- Carries a candle lamp inside a wall lantern and brings its two leads, each 2.2 mm across, to the back in sleeving 5.6 mm outside.
- Datum: the front face of the lantern's back sheet, at the centre of a 10.4 mm hole. A steel boss with the same bore stands 11 mm out from it.
- The lamp's axis is upright, 45 mm in front of the datum.
- On that axis a stack of ring-shaped parts starts 47 mm above the hole's centre and is 28.8 mm high. The lamp holder's bracket sits on it, 4 mm thick and tapped 1/8 IPS. The stack's lowest ring has the same thread, above a counterbore 10.4 mm wide and 3 mm deep in its underside for the thread's run-out.
- Behind the sheet there is 25 mm for the end and a cord bushing, also 1/8 IPS.
- Load: 20 N any way, 140 mm above the hole's centre.
- Must be earthed, and must never turn.
- 600 a year.

Leads inside and 1/8 IPS threads at both ends point to 1/8 inch steel pipe: 10.2 mm outside, 1.6 mm wall. The die threads it as it comes, and the 7 mm bore passes the 5.6 mm sleeving.

One bend turns it from the back sheet up to the lamp's axis. Its radius is 22.5 mm, a little over two diameters, and 24.5 mm of straight pipe follows before the thread starts. The thread runs through the stack and 5 mm beyond, so it fills the 4 mm bracket. The tail ends 14 mm behind the sheet's face, its last 7 mm threaded for the bushing.

The 20 N push puts 2.8 N m into the level leg, or 35 MPa on its 81 mm3 section. At the start of the upper thread it is 20 x 93 / 43, about 43 MPa. Mild steel takes either easily.

The pipe has 0.1 mm a side in the boss, a gap for silver braze, which stops it turning and earths it.

The model, in CadQuery:

```python
"""Arm. The origin is where its two axes meet, 45 mm in front of the brief's datum; y points to the wall, z up."""

import cadquery as cq

AXIS_Y = -67  # the lamp's axis
SCROLL_H = 78
PAN_IN = 22
IPS_D = 10.08
ARM_D, ARM_WALL = 10.2, 1.6  # 1/8 inch (DN 6) pipe, which the die threads as it comes
ARM_UP, ARM_RISE = 65, 47  # height of the level leg's axis in the lantern; from there up to the stack
ARM_R, ARM_TAIL, ARM_TIP, TAIL_THREAD = 22.5, 14, 5, 7
COLLAR_BEADS = ((20, 6.5), (18.5, 5.5))
CUP_H = 9.5
DISH_DEEP = 1
SEAT_H = 3.5
SPIGOT_H = 4
ARM_REACH = -AXIS_Y - PAN_IN
COLLAR_H = sum(h for _, h in COLLAR_BEADS)
LOCK_WASHER_T = 0.8
Z_CAGE = SCROLL_H
Z_ARM = Z_CAGE + ARM_UP
Z_COLLAR = Z_ARM + ARM_RISE
Z_SEAT = Z_COLLAR + COLLAR_H + CUP_H - DISH_DEEP
Z_SOCKET = Z_SEAT + SEAT_H + SPIGOT_H + LOCK_WASHER_T
STACK_H = Z_SOCKET - Z_COLLAR


def along_arm(outside, bore):
    """A tube whose tail points to the wall along +y, and its tip up the z axis."""
    tip = ARM_RISE + STACK_H + ARM_TIP
    path = (
        cq.Workplane("YZ")
        .moveTo(0, tip)
        .lineTo(0, ARM_R)
        .tangentArcPoint((ARM_R, 0), relative=False)
        .lineTo(ARM_REACH + ARM_TAIL, 0)
    )
    return (
        cq.Workplane("XY", origin=(0, 0, tip))
        .circle(outside / 2)
        .circle(bore / 2)
        .sweep(path)
    )


arm = along_arm(ARM_D, ARM_D - 2 * ARM_WALL)

# threaded 1/8 IPS at both ends
tip_thread = (
    cq.Workplane("XY", origin=(0, 0, ARM_RISE))
    .circle(ARM_D)
    .circle(IPS_D / 2)
    .extrude(STACK_H + ARM_TIP)
)
tail_thread = (
    cq.Workplane("ZX", origin=(0, ARM_REACH + ARM_TAIL - TAIL_THREAD, 0))
    .circle(ARM_D)
    .circle(IPS_D / 2)
    .extrude(TAIL_THREAD)
)

result = arm.cut(tip_thread).cut(tail_thread)
```
